The air cleaner on our generator hangs from the carburettor by its upper part, and its lower end shakes. Please design the support for that end.

Start from an M6 x 16 bolt that screws into the engine through its sheet cover; your part goes under the bolt's head, flat on the cover. The air cleaner's rear face is parallel to the cover and 67.1 mm out from it. The fixing point there is 67.2 mm sideways from the M6 bolt's axis. An M5 x 10 screw comes in from inside the air cleaner, passes 2.5 mm of its wall, and must be tightened with no access behind.

Allow 30 N in any direction at the M5 screw, repeated for the life of the engine. It gets warm, and rain reaches it. 30,000 a year.

The two fixings lie on parallel planes, offset about 67 mm both ways, so a strip with two right-angle bends joins them. I stamp and fold it from 4.76 mm S235, 18 mm wide, and zinc plate it.

The thickness comes from the M5 screw. With no access behind for a nut, the hole is tapped in the strip itself, and 4.76 mm gives almost six threads.

That thickness also keeps the stress low. In the worst direction 30 N acts 95 mm from the M6 bolt, which is 2.85 N·m. At the M6 hole, where 11.4 mm of width is left, that makes about 66 MPa, which suits a part that shakes all its life.

The upright leg stands 34 mm from the M6 bolt, about halfway across, so a socket fits over the bolt's head. The inside bend radius equals the thickness. The end under the M6 bolt is rounded.

The model, in CadQuery:

```python
"""Air stay. Steadies the lower end of the air box from a bolt of the shroud."""

import cadquery as cq

THIN = 0.91
STOUT = 4.76
AXIS_Z = 238
SHROUD_X = -160
SHROUD_BOLTS = [(92, 106), (66, -127), (-50, 120), (-159, 102), (-118, -72)]
PORT_Y = 208
AIR_X = -228
AIR_Z = 261
AIR_STAY_SCREW = (24, -82.5)
AIR_STAY_W = 18


def folded(path, t, width):
    """Sheet along y whose middle follows the path (x, z); the inside radius is one thickness."""
    (x0, z0), (x1, z1), (x2, z2), (x3, z3) = path
    r = 1.5 * t
    line = (
        cq.Workplane("XZ")
        .moveTo(x0, z0)
        .lineTo(x1 - r, z1)
        .tangentArcPoint((r, r))
        .lineTo(x2, z2 - r)
        .tangentArcPoint((r, r))
        .lineTo(x3, z3)
    )
    return cq.Workplane("YZ", origin=(x0, 0, z0)).rect(width, t).sweep(line)


AIR_STAY_WAY = cq.Vector(AIR_STAY_SCREW) + cq.Vector(-PORT_Y, AIR_Z - AXIS_Z) - cq.Vector(SHROUD_BOLTS[-1])
AIR_STAY_L, AIR_STAY_H = AIR_STAY_WAY.Length, SHROUD_X - THIN - AIR_X
AIR_STAY = [(-AIR_STAY_W / 2, STOUT / 2), (34, STOUT / 2), (34, AIR_STAY_H - STOUT / 2), (AIR_STAY_L + AIR_STAY_W / 2, AIR_STAY_H - STOUT / 2)]

stay = (
    folded(AIR_STAY, STOUT, AIR_STAY_W)
    .edges("|Z")
    .edges("<X")
    .fillet(AIR_STAY_W / 2 - 0.5)
)
stay = stay.faces("<Z").workplane(origin=(0, 0, 0)).hole(2 * 3.3)
stay = stay.faces(">Z").workplane(origin=(AIR_STAY_L, 0, AIR_STAY_H)).hole(2 * 2.5)

result = stay
```
